The top of a round robot vacuum is split: a lid behind, and this fixed cover in front. Buyers see it first, in photographs and on unpacking. Coordinates in mm from the robot's middle on the floor, y rearward.

- It rests on a flat deck at z 73.2 and must end level with its neighbours at z 76.
- Round it stands a ring of inner radius 139.5.
- The lid's straight edge is at y -54.6. Its two hinge arms pass under this part through openings in the deck, from x ±48 to ±72 and from y -73 rearward. Their 4 mm pins, at y -68 with their tops at z 73.1, lie in slots that are open above; only this part keeps them in. Opened, the lid leans on this part's rear edge near x ±60: its arms press up against the edge from below.
- A 39.4 mm button, centred at y -55, moves up and down beside it.
- The deck has six round pockets, at least 5.4 mm wide with their floor at z 68: (±82, -61), (±38, -61), (±30, -122). A 2.2 mm tapping screw comes up through each floor, which is 1.6 mm thick.
- No fastening may show from above.
- 50,000 a year.

Appearance leads here: gloss ABS from a polished cavity, with everything functional on the hidden side.

The cover is a plate 2.8 mm thick, which just fills the height between the deck and the top. The deck carries it everywhere but over the two hinge openings, so it needs no ribs, which could show as sink marks. Its flat underside lies 0.1 mm above the hinge pins and keeps them in. Its radius is 138.4 mm, leaving a 1.1 mm joint to the ring. The rear edge is at y -55.6, 1 mm from the lid, and its full thickness takes the upward push of the opened lid, held down by the screws at x ±38 and ±82. The half-round cut-out for the button leaves 0.4 mm all round. The outer rim has a 0.4 mm chamfer.

Six bosses, 4.8 mm at the tip, reach down into the pockets to z 68. They locate the plate and take the screws from below. Their walls are about 1.55 mm, little over half the plate's thickness, which limits sinking in the gloss face. The pilot holes stop 2.3 mm short of the surface.

CAD program (CadQuery, mm):

```python
"""Fascia."""

import math
import cadquery as cq

SIDES = (1, -1)  # left, right
DRAFT = 0.7
SMALL_PILOT = 1.7
HEIGHT = 76
DECK_Z = 73.2
LID_R = 138.4
LID_SEAM_Y = -55
BUTTON_D = 39.4
FASCIA_SCREWS, FASCIA_SEAT = ((82, -61), (38, -61), (30, -122)), 68


def both(*points):
    """Each point and its twin on the right side."""
    return [(s * x, y) for x, y in points for s in SIDES]


def peg(z0, z1, d, draft=DRAFT):
    """A round boss: d across at its tip z1, wider at its root z0."""
    root = d / 2 + abs(z1 - z0) * math.tan(math.radians(draft))
    return cq.Solid.makeCone(root, d / 2, abs(z1 - z0), cq.Vector(0, 0, z0), cq.Vector(0, 0, z1 - z0))


def pilot(z0, z1, d):
    """The cored hole for a tapping screw, with its lead-in at z0."""
    way, mouth = 1 if z1 > z0 else -1, d / 2 + 0.03
    return (
        cq.Workplane("XZ")
        .polyline([
            (0, z0 - way * 0.1),
            (d / 2 + 0.4, z0 - way * 0.1),
            (mouth, z0 + way * 0.4),
            (mouth - abs(z1 - z0) * 0.01, z1),
            (0, z1),
        ])
        .close()
        .revolve(360, (0, 0, 0), (0, 1, 0))
        .val()
    )


def at_screws(shape):
    """A copy of the shape at each fascia screw."""
    return cq.Workplane("XY").pushPoints(both(*FASCIA_SCREWS)).eachpoint(lambda loc: shape.moved(loc))


def top_plate(y0, y1):
    """A part of the round top, with its share of the button's hole."""
    share = cq.Workplane("XY").box(300, y1 - y0, 90, centered=(True, False, False)).translate((0, y0, 0))
    return (
        cq.Workplane("XY", origin=(0, 0, DECK_Z))
        .circle(LID_R)
        .extrude(HEIGHT - DECK_Z)
        .faces(">Z")
        .edges()
        .chamfer(0.4)
        .intersect(share)
        .moveTo(0, LID_SEAM_Y)
        .circle((BUTTON_D + 0.8) / 2)
        .cutThruAll()
    )


result = (
    top_plate(-150, LID_SEAM_Y - 0.6)
    .union(at_screws(peg(DECK_Z + 1, FASCIA_SEAT, 4.8)))
    .cut(at_screws(pilot(FASCIA_SEAT, DECK_Z + 0.5, SMALL_PILOT)))
)
```
